- The lowest piece of a submerged motor: a dry room for capacitor and terminals, and the cable's way in.
- Datum: the upper mouth plane, on the motor's axis.
- The motor's end shield enters the mouth with a 105.94 mm spigot, 10 mm long, and an O-ring. A 2 mm dowel at radius 55.2 mm sets the angle; it stands in line with a tie rod, 135° clockwise from the cable gland as seen from above.
- Contents hang to 50.5 mm below the datum, within 100 mm across.
- Four M6 tie rods on a 130 mm circle pull the stack together; their nuts bear on this part from below.
- The cable gland is M20 × 1.5 with a 7 mm thread and a 24 mm hexagon. It faces sideways, 32 mm below the datum, midway between two tie rods.
- The ground on which the unit stands ashore is 71 mm below the datum.
- Sea water at about 1 m; 400 a year.

The contents fix the inside: 104 mm across and 54 mm deep, which leaves 3.5 mm under the capacitor. With a 4 mm floor the cup ends 58 mm below its mouth, 13 mm clear of the ground.

Pressure is only about 0.1 bar, so the walls are set by casting and threads rather than strength. A plain 5 mm wall is too thin for the gland. I add a flat pad, 32 mm wide, whose face stands 63 mm from the axis. That gives 11 mm of metal for the 7 mm thread and a full seat for the hexagon and its seal.

Four lugs, 16 mm wide and 10 mm thick, carry the tie rods outside the sealed room, so their holes need no seals.

Cup, pad and lugs come in one 316 investment casting without a weld. One chucking faces the mouth and bores it to 106 mm with a 1.5 mm lead for the O-ring; a jig places the drilled and tapped holes.

A pad face left as cast is too rough and uneven to trust under the gland's O-ring in sea water. So the casting has 1 mm of stock on the pad, which is milled off to 63 mm from the axis and square to the thread.

CAD program (CadQuery, mm):

```python
"""End cap."""

import math
import cadquery as cq

CLEAR = {4: 4.5, 6: 6.6, 8: 9, 10: 11, 12: 13.5}  # clearance holes
LEAD, SEAL_LEAD = 0.5, 1.5  # lead-in chamfer, and its length where a seal passes
PLATE_T = 5
CRADLE_H = 318
CABLE_Z = 39
BOWL_H = 82
BOWL_Z = CRADLE_H - PLATE_T - BOWL_H
STOCK, CAST_R = 1, 1  # machining allowance and fillet of the castings
BOWL_LUG_W = 14
MOTOR_D = 114
MOTOR_BORE = 106
MOTOR_CORE_D = 104
SPIGOT_L = 10
VANE_SEAT = 22
TIE_R = 65
NOSE_Z = BOWL_Z - VANE_SEAT
SHIELD_T = 6
PIN_R = 55.2
PIN_ANGLE = 45
PIN_HOLE = 2.1
PIN_DEPTH = 4
CAN_L = 126
CAN_Z = NOSE_Z - SHIELD_T - CAN_L
CAP_Z = CAN_Z - SHIELD_T
CAP_H, CAP_WALL, CAP_LUG_T, CAP_PAD_X, CAP_PAD_W, CAP_THREAD = 58, 4, 10, -63, 32, 20
PAD_GAP = 0.005  # keeps the pad's edge clear of the line where the cup's bottom rounding starts


def round_bottomed(radius, bottom, corner):
    """A turned body up to the raw mouth of the casting, with a rounded bottom edge."""
    return (
        cq.Workplane("XZ")
        .moveTo(0, bottom)
        .lineTo(radius - corner, bottom)
        .tangentArcPoint((radius, bottom + corner), relative=False)
        .lineTo(radius, STOCK)
        .lineTo(0, STOCK)
        .close()
        .revolve(360, (0, 0), (0, 1))
    )


def cap_casting():
    """The cup that holds capacitor and terminals; its origin is the middle of its mouth."""
    outer = MOTOR_D / 2
    half = CAP_PAD_W / 2
    pad_z = CABLE_Z - CAP_Z + PAD_GAP

    cap = round_bottomed(outer, -CAP_H, 10)
    for angle in (45, 135):
        cap = cap.union(
            cq.Workplane("XY", origin=(0, 0, STOCK))
            .slot2D(2 * TIE_R + BOWL_LUG_W + 2, BOWL_LUG_W + 2, angle)
            .extrude(-CAP_LUG_T - STOCK)
        )
    # pad of the cable gland, with stock on its face
    pad = (
        cq.Workplane("YZ", origin=(CAP_PAD_X - STOCK, 0, 0))
        .moveTo(half, STOCK)
        .lineTo(-half, STOCK)
        .lineTo(-half, pad_z)
        .threePointArc((0, pad_z - half), (half, pad_z))
        .close()
        .extrude(15)
    )
    cap = cap.union(pad)

    # inside corners where the lugs and the pad meet the cup
    uprights = cap.edges("|Z").filter(
        lambda e: abs(math.hypot(e.Center().x, e.Center().y) - outer) < 0.01 and abs(e.Center().y) > 1
    )
    under_lugs = cap.edges("%CIRCLE").filter(
        lambda e: abs(e.radius() - outer) < 0.01 and abs(e.startPoint().z + CAP_LUG_T) < 0.01
    )
    under_pad = cap.edges(
        cq.selectors.BoxSelector(
            (-outer - 1, -half - 1, pad_z - half - 1),
            (-outer + 3, half + 1, pad_z + 1),
            boundingbox=True,
        )
    )
    cap = cap.newObject(uprights.vals() + under_lugs.vals() + under_pad.vals()).fillet(CAST_R)
    return cap.cut(round_bottomed(MOTOR_CORE_D / 2, CAP_WALL - CAP_H, 6))


bore = MOTOR_BORE / 2
spigot = (
    cq.Workplane("XZ")
    .polyline([(0, -SPIGOT_L - 1), (bore, -SPIGOT_L - 1), (bore, -SEAL_LEAD), (bore + LEAD, 0), (MOTOR_D, 0), (MOTOR_D, 5), (0, 5)])
    .close()
    .revolve(360, (0, 0), (0, 1))
)
tie_holes = cq.Workplane("XY").polarArray(TIE_R, 45, 360, 4).circle(CLEAR[6] / 2).extrude(-CAP_H)
# the pad is milled, as the gland's O-ring seals on it
milling = cq.Workplane("XY", origin=(CAP_PAD_X - 2 * STOCK, 0, 0)).box(
    2 * STOCK, MOTOR_D, MOTOR_D, centered=(False, True, True)
)
# M20 x 1.5 for a gland to EN 62444
gland_hole = cq.Workplane("YZ", origin=(CAP_PAD_X, 0, CABLE_Z - CAP_Z)).circle(CAP_THREAD / 2).extrude(CAP_THREAD)
pin_hole = cq.Workplane("XY").polarArray(PIN_R, PIN_ANGLE, 360, 1).circle(PIN_HOLE / 2).extrude(-PIN_DEPTH)

result = cap_casting().cut(spigot).cut(tie_holes).cut(milling).cut(gland_hole).cut(pin_hole)
```
